Design the fixed housing that latches a hand lever in five positions. Datum: the shaft axis and the post's outer face. Angles run from the rear over the top.

- The lever sits 18 mm out from the face and swings from 197° to 122° in equal steps.
- Its latch nose is 17.6 mm across. Latched, its tip is 22.5 mm from the axis; it draws back 11 mm.
- A collar 43 mm across turns inside. Shaft and collar end 29 mm from the face.
- M4 screws into the post at 0°, 90° and 270°, and 4 mm dowels at 45° and 225°, all on a 51 mm circle.
- A fixed 6 mm stop pin reaches the collar from the outer end, at 18.5 mm radius and 240°.
- An M4 set screw at 18.25 mm radius and 17° locks the lever's rod. It goes in after this housing, so the screw and its key must pass.

Worst load: 60 N at 300 mm, 18 N m. Greasy, washed down, in full view. 500 a year.

The latch needs a stiff ring round the collar that also covers the shaft's end, so this is a cup, turned from 304 bar and polished.

The bore is 44 mm, 0.5 mm clear of the collar all round, and 30 mm deep, 1 mm past the shaft's end. The outside is 65 mm. The drawn nose stands at 33.5 mm radius, so it clears the cup by 1 mm.

Five radial 18 mm holes, 18.75° apart, form the notches. They overlap into one slot with scalloped edges, and the cusps between them hold the nose. The holes leave 9 mm of ring toward the post.

The 7 mm end wall holds the stop pin by a press fit and has a 4.5 mm hole for the set screw and its key. The three screw heads sink 5.5 mm into it. Two blind dowel holes, 4.03 mm across, fix the angle. At 18 N m each dowel carries 18 / 0.051 = 353 N, or 28 MPa in shear.

Wash water enters by the slot, whose lowest edge lies 7.5 mm above the bottom of the bore, and without another way out it would stand that deep in the cup. A 5 mm radial hole at 285°, 27 mm from the post's face, drains it to a depth of 0.2 mm. The hole clears the screw hole at 270° by 1.8 mm.

CAD program (CadQuery, mm):

```python
"""Lever boss."""

from math import cos, radians, sin
import cadquery as cq


def polar(radius, angle):
    return radius * cos(radians(angle)), radius * sin(radians(angle))


EDGE = 0.5  # lead-in on turned ends and bores
CLEAR = {3: 3.4, 4: 4.5, 5: 5.5, 6: 6.6, 10: 11}
PRESS, SLIP = 0.02, 0.03  # reamed holes are this much under size to grip a dowel, and over size to take one by hand
POST_X = 201
POST_T = 16
SHAFT_D = 30
HUB_ROOM = 44
HUB_PCD = 51
CAP_SCREWS = (45, 135, 225, 315)
BOSS_SCREWS = (0, 90, 270)
DOWEL_D, DOWEL_L, HUB_DOWELS = 4, 12, (0, 180)  # they clock the boss, and so its stop pin, to the right post
BOSS_DOWELS = [a + CAP_SCREWS[0] for a in HUB_DOWELS]
BOSS_D, BOSS_L, BOSS_END, BOSS_SINK, BOSS_SINK_D = 65, 37, 7, 5.5, 8
LEVER_X, LEVER_ANGLE, TILT, NOTCHES, NOTCH_D = 235, 197, 75, 5, 18
NOTCH_ANGLES = [LEVER_ANGLE - k * TILT / (NOTCHES - 1) for k in range(NOTCHES)]
COLLAR_D = 43
STOP_R = 18.5
STOP_ANGLE = 240
STOP_D = 6
ROD_LOCK_R = (COLLAR_D + SHAFT_D) / 4
DRAIN_D, DRAIN_AT, DRAIN_ANGLE = 5, 27, 285  # beside the lowest screw
BOSS_OUTSIDE = [(BOSS_D / 2 - EDGE, 0), (BOSS_D / 2, EDGE), (BOSS_D / 2, BOSS_L - 1), (BOSS_D / 2 - 1, BOSS_L)]
BOSS_INSIDE = [(HUB_ROOM / 2 + EDGE, 0), (HUB_ROOM / 2, EDGE), (HUB_ROOM / 2, BOSS_L - BOSS_END), (0, BOSS_L - BOSS_END), (0, BOSS_L)]


def turned(points):
    """A turned piece from its half section, as (radius, z)."""
    return cq.Workplane("XZ").polyline(points).close().revolve(360, (0, 0), (0, 1))


def drilled(d, depth):
    """A blind hole with the drill's point, going up from the origin."""
    return turned([(0, 0), (d / 2, 0), (d / 2, depth), (0, depth + 0.3 * d)])


def through_wall(d, z, angle):
    """A radial cutter through the boss's wall, from just inside its room."""
    plane = cq.Plane(origin=(0, 0, z), xDir=(0, 0, 1), normal=(*polar(1, angle), 0))
    return cq.Workplane(plane).workplane(offset=HUB_ROOM / 2 - 3).circle(d / 2).extrude(BOSS_D)


boss = turned(BOSS_OUTSIDE + BOSS_INSIDE[::-1])
for angle in NOTCH_ANGLES:
    boss = boss.cut(through_wall(NOTCH_D, LEVER_X - POST_X - POST_T, angle))
boss = boss.cut(through_wall(DRAIN_D, DRAIN_AT, DRAIN_ANGLE))  # lets wash water out

top = cq.Workplane("XY", origin=(0, 0, BOSS_L))
boss = (
    boss.copyWorkplane(top)
    .pushPoints([polar(HUB_PCD / 2, a) for a in BOSS_SCREWS])
    .cboreHole(CLEAR[4], BOSS_SINK_D, BOSS_SINK)
)
boss = boss.copyWorkplane(top).pushPoints([polar(STOP_R, STOP_ANGLE)]).hole(STOP_D - PRESS, BOSS_END)
boss = (
    boss.copyWorkplane(top)
    .pushPoints([polar(ROD_LOCK_R, LEVER_ANGLE - 180)])  # lets the rod's set screw in
    .hole(CLEAR[4], BOSS_END)
)
for angle in BOSS_DOWELS:
    boss = boss.cut(drilled(DOWEL_D + SLIP, DOWEL_L / 2 + 1).translate((*polar(HUB_PCD / 2, angle), 0)))

result = boss
```
